- First gear of a toy's walking drive, fixed on the motor's shaft.
- Motor: 2 mm shaft with a knurled end, standing 9.5 mm out of the motor's face. A bearing boss takes up the first 1.6 mm.
- It drives a plastic wheel of 30 teeth, module 0.5, 20° pressure angle, cut with a profile shift of −0.35. The centres are 10.05 mm apart and the reduction is 3:1.
- That wheel is 2.5 mm wide and lies between 6.6 and 9.1 mm from the motor's face.
- Torque up to 2.4 mN m at stall; 5,900 rpm loaded and 8,600 free.
- It should run quietly with a trace of grease, and be fitted with a small hand press.
- Quantity: 100,000 a year.

A 3:1 reduction against 30 teeth means 10 teeth. The stall load on a tooth is only 2.4 / 2.5 = about 1 N, so strength does not call for brass. Acetal runs quietly against plastic and moulds to size.

So few teeth would be cut away at the root. A profile shift of +0.35 thickens them and matches the wheel's −0.35, which keeps the standard centre distance but for 0.05 mm of play. The pinion is 6.25 mm over its tips and 4.1 mm at the root.

The bore is 1.95 mm, a press fit on the knurl, with just over 1 mm of wall below the teeth.

The wheel needs only 2.5 mm of tooth, but the pinion is 5.2 mm long, because the rest of its length grips the shaft. It sits from 4.2 to 9.4 mm off the motor's face, clear of the boss and just inside the shaft's end. The gate is on an end face, away from the flanks.

The model, in CadQuery:

```python
"""Motor pinion, along z from its end nearest the motor, which lies 4.2 mm off the motor's face."""

import math
import cadquery as cq


def toward(start, length, angle):
    """The point at that length from start, angle degrees from the second axis toward the first."""
    return (start[0] + length * math.sin(math.radians(angle)), start[1] + length * math.cos(math.radians(angle)))


MODULE, PINION_TEETH, SHIFT, BACKLASH = 0.5, 10, 0.35, 0.04
PINION_L = 5.2


def teeth(count):
    """The outline of an involute spur gear with a tooth on +x; pinions are shifted outward and wheels inward."""
    shift, angle = SHIFT if count == PINION_TEETH else -SHIFT, math.radians(20)
    pitch = MODULE * count / 2
    base, tip, root = pitch * math.cos(angle), pitch + MODULE * (shift + (0.9 if shift > 0 else 1)), pitch + MODULE * (shift - 1.25)
    middle = (root + tip) / 2 + 0.1

    def involute(a):
        return math.tan(a) - a

    def half(r):
        return math.degrees(
            (MODULE * (math.pi / 2 + 2 * shift * math.tan(angle)) - BACKLASH) / (2 * pitch)
            + involute(angle) - involute(math.acos(min(base / r, 1)))
        )

    def at(r, way, k):
        return toward((0, 0), r, 90 + 360 * k / count + way * half(r))

    outline = cq.Workplane("XY").moveTo(*at(root, -1, 0))
    for k in range(count):
        if k > 0:
            outline = outline.lineTo(*at(root, -1, k))
        outline = (
            outline.threePointArc(at(middle, -1, k), at(tip, -1, k))
            .lineTo(*at(tip, 1, k))
            .threePointArc(at(middle, 1, k), at(root, 1, k))
        )
    return outline.close()


pinion = (
    teeth(PINION_TEETH)
    .extrude(PINION_L)
    .faces(">Z")
    .workplane(origin=(0, 0, 0))
    .hole(2 * 0.975)  # pressed on the knurl of the motor's 2 mm shaft
)

result = pinion
```
